1,000 a year of this upright are needed, for the left side of a delivery robot's welded steel chassis. Datum: its outer face x = 0 (x outward), y rearward from the wheel axle, z from the ground, mm.
- Stands on a 3 mm floor, top at z = 35, slotted for 30 mm tabs centred at y = −85 and 60, behind a cross plate at y = −128; ahead of that, on a bridge at z = 106.
- Gives a level seat at z = 175: M8 pillars at (58.25, −65) and (58.25, 135), 800 N each; M5 at (12.25, 20), (12.25, 196); M4 at (16.25, −172), (16.25, −122), (59.25, ±34).
- A 6 mm plate props the seat at x = 42.5 to 48.5, up to y = 160.
- Rubber stops, 34 across, push up under it at x = 21.25, y = −28 and 172: 735 N each.
- A 26 mm spring enters from above at (21.25, −80); cap screws M4, 20 fore and aft.
- Pivot boss, 19.8 spigot, at y = 72, z = 53; M6 damper screw at y = 18, z = 153.
- Motor cable at y = 0, z = 82.5; brake lead at (59.25, 0).
- Behind y = 127 a castor plate rises to z = 116; below it the castor's wheel swings forward to y = 98.

An upright wall and a level seat in one piece call for bent sheet: S235, 3 mm, laser-cut, with one flange turned outward at z = 175. It welds to the chassis without a change of material.

The flange is 71 mm wide, so it reaches past the pillars, and narrows to 49.5 mm behind them. The rear stop is the hard case, since it pushes mostly behind the prop: 735 N x 21 mm on a strip about 60 mm wide gives some 175 MPa, below the steel's yield of 235 MPa.

Below, two 30 mm tabs locate the wall in the floor. Its rear part ends at z = 120, 4 mm above the castor plate's highest place. The boss has a 20 mm hole, and the cable an upright slot of 38 x 28 in which it can swing. The pillars' screws pass 9 mm holes; the smaller screws get holes for weld nuts. A 27 mm hole admits the spring. Two more slots of 50 x 30 open the wall at z = 125.

CAD program (build123d, mm):

```python
"""Left web. Side web with its flange turned outward; its outer face lies on x = 0."""

from build123d import *

STAY_X = 178
STAY_Y = 34
NECK_BORE = 14
FLOOR_Z = 32
SHEET = 3
PLATE = 6
FLOOR_TOP = FLOOR_Z + SHEET
WHEEL_R = 82.5
BOGIE_X, BOGIE_W = 140, 40  # each carries a drive wheel and a rear castor
PIVOT_Y, PIVOT_Z = 72, 53
BOGIE_GAP = 1.25  # a bush's flange and its end play
WEB_X = BOGIE_X - BOGIE_W / 2 - BOGIE_GAP  # outer face of a side web
OUTER_WEB_X = BOGIE_X + BOGIE_W / 2 + BOGIE_GAP
WEB_TOP, WEB_FRONT, WEB_REAR, FLANGE_X = 175, -190, 205, 190
WEB_TABS, WEB_TAB_L = (-85, 60), 30
BULKHEAD_Y, BAY_END = -128, 92
CASTOR_H = 100
PILLAR_X = 177
PILLAR_YS = (-65, 135)
PILLARS = [(s * PILLAR_X, y) for y in PILLAR_YS for s in (1, -1)]
WELD_NUTS = {4: (7, 3.5, 5), 5: (9, 4.2, 6), 6: (10, 5, 7)}  # DIN 928: flats and height; the hole under it
BOSS_HOLE = 20
SPRING_Y = -80
SPRING_HOLE = 27
SPRING_SCREWS = 40
DAMPER_Y = 18
DAMPER_Z = 153
PLATE_SCREWS = [(s * 135, y) for s in (1, -1) for y in (-172, -122)]
BAY_SCREWS = [(s * 131, y) for s in (1, -1) for y in (20, 196)]
UP = (Align.CENTER, Align.CENTER, Align.MIN)
CLEAR = {3: 3.4, 4: 4.5, 5: 5.5, 6: 6.6, 8: 9}  # clearance holes


def grid(dx, dy, at=(0, 0)):
    """The four corners of a hole pattern."""
    return [(at[0] + i * dx / 2, at[1] + j * dy / 2) for i in (-1, 1) for j in (-1, 1)]


STAYS = grid(2 * STAY_X, 2 * STAY_Y)


def outline(corners):
    """A face through corners (u, v) or (u, v, radius)."""
    if sum(a[0] * b[1] - a[1] * b[0] for a, b in zip(corners, corners[1:] + corners[:1])) < 0:
        corners = corners[::-1]
    with BuildSketch() as sketch:
        Polygon(*[c[:2] for c in corners], align=None)
        for c in corners:
            if len(c) > 2:
                fillet(sketch.vertices().sort_by_distance((c[0], c[1], 0))[0], c[2])
    return sketch.face()


def bore(points, diameter, z0, z1, plane=Plane.XY):
    """Cuts plain holes from z0 to z1 of the plane in the part being built."""
    with Locations(*[plane.location * Pos(x, y, min(z0, z1)) for x, y in points]):
        Cylinder(diameter / 2, abs(z1 - z0), align=UP, mode=Mode.SUBTRACT)


TAB_DEPTH = SHEET - 0.5
FLANGE_NUTS = {4: STAYS + PLATE_SCREWS, 5: BAY_SCREWS}
BRAKE_WAYS = [(s * STAY_X, 0) for s in (1, -1)]
SPRINGS = [(s * BOGIE_X, SPRING_Y) for s in (1, -1)]
SPRING_CAP_HOLES = [(0, s * SPRING_SCREWS / 2) for s in (1, -1)]
SPRING_NUTS = [(x, y + dy) for x, y in SPRINGS for _, dy in SPRING_CAP_HOLES]
FLANGE_STEP = 160

knee, ledge, wide, narrow = WEB_TOP - 2 * SHEET, CASTOR_H + PLATE, FLANGE_X - WEB_X, OUTER_WEB_X + PLATE + 1 - WEB_X
on_flange = lambda points: [(x - WEB_X, y) for x, y in points if x > 0]
with BuildPart() as web:
    with BuildSketch(Plane.XZ.offset(-WEB_REAR)):
        add(outline([(-SHEET, knee - 1), (0, knee - 1), (0, WEB_TOP - SHEET, SHEET), (wide, WEB_TOP - SHEET), (wide, WEB_TOP), (-SHEET, WEB_TOP, 2 * SHEET)]))
    extrude(amount=WEB_REAR - WEB_FRONT)
    extrude(outline([(-SHEET, WEB_FRONT), (32, WEB_FRONT, 10), (wide, -110, 20), (wide, FLANGE_STEP - 12, 6), (narrow, FLANGE_STEP + 2, 6), (narrow, WEB_REAR, 12), (-SHEET, WEB_REAR)]),
            amount=WEB_TOP, mode=Mode.INTERSECT)
    with BuildSketch(Plane.YZ):  # the rear castor swings under its tail
        add(outline([(BULKHEAD_Y, FLOOR_TOP), (BAY_END, FLOOR_TOP), (BAY_END, 90, 20), (BAY_END + 24, ledge + 14, 20), (WEB_REAR, ledge + 14, 12), (WEB_REAR, knee),
                     (WEB_FRONT, knee), (WEB_FRONT, ledge), (BULKHEAD_Y, ledge)]))
        with Locations(*[(y, FLOOR_TOP) for y in WEB_TABS]):
            Rectangle(WEB_TAB_L, 2 * TAB_DEPTH)
        with Locations((PIVOT_Y, PIVOT_Z)):
            Circle(BOSS_HOLE / 2, mode=Mode.SUBTRACT)
        with Locations((DAMPER_Y, DAMPER_Z)):
            Circle(WELD_NUTS[6][2] / 2, mode=Mode.SUBTRACT)
        with Locations((0, WHEEL_R)):  # the motor cable swings here
            SlotOverall(38, 28, rotation=90, mode=Mode.SUBTRACT)
        with Locations((-75, 125), (50, 125)):
            SlotOverall(50, 30, mode=Mode.SUBTRACT)
    extrude(amount=-SHEET)
    for points, d in ((PILLARS, CLEAR[8]), (BRAKE_WAYS, NECK_BORE), (SPRINGS, SPRING_HOLE), (SPRING_NUTS, WELD_NUTS[4][2]),
                      *[(points, WELD_NUTS[size][2]) for size, points in FLANGE_NUTS.items()]):
        bore(on_flange(points), d, WEB_TOP - SHEET, WEB_TOP)

result = web.part
```
